A machine's operator types standing up, at a keyboard on the flat top of a control cabinet. Design what holds it at a slope. Depths are from the cabinet's front edge, heights from its top.

- Keyboard: 350 x 140 x 16 mm, 480 g, sloping 35 degrees. Its lower front edge lies 36 mm back and 23 mm up.
- A separate bar, 12 mm deep and 8 mm high, stops the keyboard from sliding. Two M4 screws hold it, 314 mm apart, 6 mm down the slope from the keyboard's edge.
- The cabinet top has two pilot holes for 4.2 mm tapping screws, 320 mm apart, 168 mm back.
- A console wall stands 200 mm back.
- A hand may lean on it with 100 N.
- 24 a year.

One folded sheet can be slope, back and feet at once, so nothing needs welding. It is 2 mm 5052, laser-cut, bent three times and powder coated, 374 mm wide to give the keyboard 12 mm at each side.

The slope runs 164 mm at 35 degrees, from 18 mm below the keyboard's front edge, where the stop bar sits, to 6 mm beyond its rear edge. There the sheet drops straight to the cabinet top and turns back in a 20 mm foot. The two screws go through this foot, behind the back wall and ahead of the console, so a driver reaches them from above. The front edge turns down and simply stands on the top.

With 100 N in the middle of the slope, the bending moment is 100 x 164 / 4 = 4,100 N·mm. Over the full width the section modulus is 249 mm³, so the stress is about 16 MPa.

The model, in build123d:

```python
"""Keyboard stand, where it stands in the machine: x = 0 at the cabinet's right end, y = 0 at its front edge, z = 0 at the floor. The cabinet's top is at z = 1111."""

from math import cos, radians, sin
from build123d import *

CLEAR = {3: 3.4, 4: 4.5, 5: 5.5, 6: 6.6, 8: 9, 10: 11, 12: 13}
FRAME_Z = (70, 1110)
SKIN = 1
DECK_Z = FRAME_Z[1] + SKIN
KEYBOARD_AT, KEYBOARD, KEYBOARD_TILT = (-442, 36, 1134), (350, 140, 16), 35
KEYBOARD_LEDGE, LEDGE_SCREWS = (12, 8), [(-157, -6), (157, -6)]


def polar(r, angle, about=(0, 0)):
    return about[0] + r * cos(radians(angle)), about[1] + r * sin(radians(angle))


def both(half):
    return -half, half


def side(x):
    """Sketch plane with y and z; it extrudes to the right."""
    return Plane.YZ.offset(x)


def boss(axis, d, span, centres=((0, 0),), mode=Mode.ADD):
    """Cylinders along an axis; each centre gives the other two coordinates in alphabetical order."""
    k = "xyz".index(axis)
    with Locations(*[(*c[:k], sum(span) / 2, *c[k:]) for c in centres]):
        Cylinder(d / 2, abs(span[1] - span[0]), rotation=[(0, 90, 0), (90, 0, 0), (0, 0, 0)][k], mode=mode)


def holes(axis, d, span, centres=((0, 0),)):
    boss(axis, d, span, centres, Mode.SUBTRACT)


def outline(points, radius=0):
    """A closed polygon with its corners rounded."""
    with BuildSketch(mode=Mode.PRIVATE) as sketch:
        with BuildLine():
            Polyline(*points, close=True)
        make_face()
        if radius:
            fillet(sketch.vertices(), radius)
    return sketch.sketch


def folded(points, t, radius=None):
    """Section of a folded sheet: one face follows the points, and the metal lies to their left."""
    radius = radius or t
    path = [Vector(*p) for p in points]
    ways = [(b - a).normalized() for a, b in zip(path, path[1:])]
    lefts = [Vector(-w.Y, w.X) for w in ways]
    other = [p + (a + b) * (t / (1 + a.dot(b))) for p, a, b in zip(path, lefts[:1] + lefts, lefts + lefts[-1:])]
    with BuildSketch(mode=Mode.PRIVATE) as sketch:
        add(outline([(p.X, p.Y) for p in path + other[::-1]]))
        for k in range(1, len(path) - 1):
            turns_left = ways[k - 1].cross(ways[k]).Z > 0
            for corner, outer in ((path[k], turns_left), (other[k], not turns_left)):
                fillet(sketch.vertices().sort_by_distance(corner)[0], radius + t * outer)
    return sketch.sketch


def plate(plane, sketch, t, mode=Mode.ADD):
    extrude(plane * sketch, t, dir=plane.z_dir, mode=mode)


def grid(us, vs):
    return [(u, v) for u in us for v in vs]


def around(centre, half):
    return centre - half, centre + half


STAND_SCREWS = grid(around(KEYBOARD_AT[0], 160), [polar(KEYBOARD[1] + 6, KEYBOARD_TILT, KEYBOARD_AT[1:])[0] + 12])
KEYBOARD_PLACE = Pos(KEYBOARD_AT) * Rot(KEYBOARD_TILT, 0, 0)
STAND_HALF = KEYBOARD[0] / 2 + 12

crest, toe = [polar(run, KEYBOARD_TILT, KEYBOARD_AT[1:]) for run in (KEYBOARD[1] + 6, -KEYBOARD_LEDGE[0] - 6)]
with BuildPart() as part:
    plate(side(KEYBOARD_AT[0] - STAND_HALF), folded([(crest[0] + 20, DECK_Z + 2), (crest[0], DECK_Z + 2), crest, toe, (toe[0], DECK_Z)], 2), 2 * STAND_HALF)
    holes("z", CLEAR[4], around(DECK_Z, 3), STAND_SCREWS)
    with Locations(KEYBOARD_PLACE):
        holes("z", CLEAR[4], both(3), LEDGE_SCREWS)

result = part.part
```
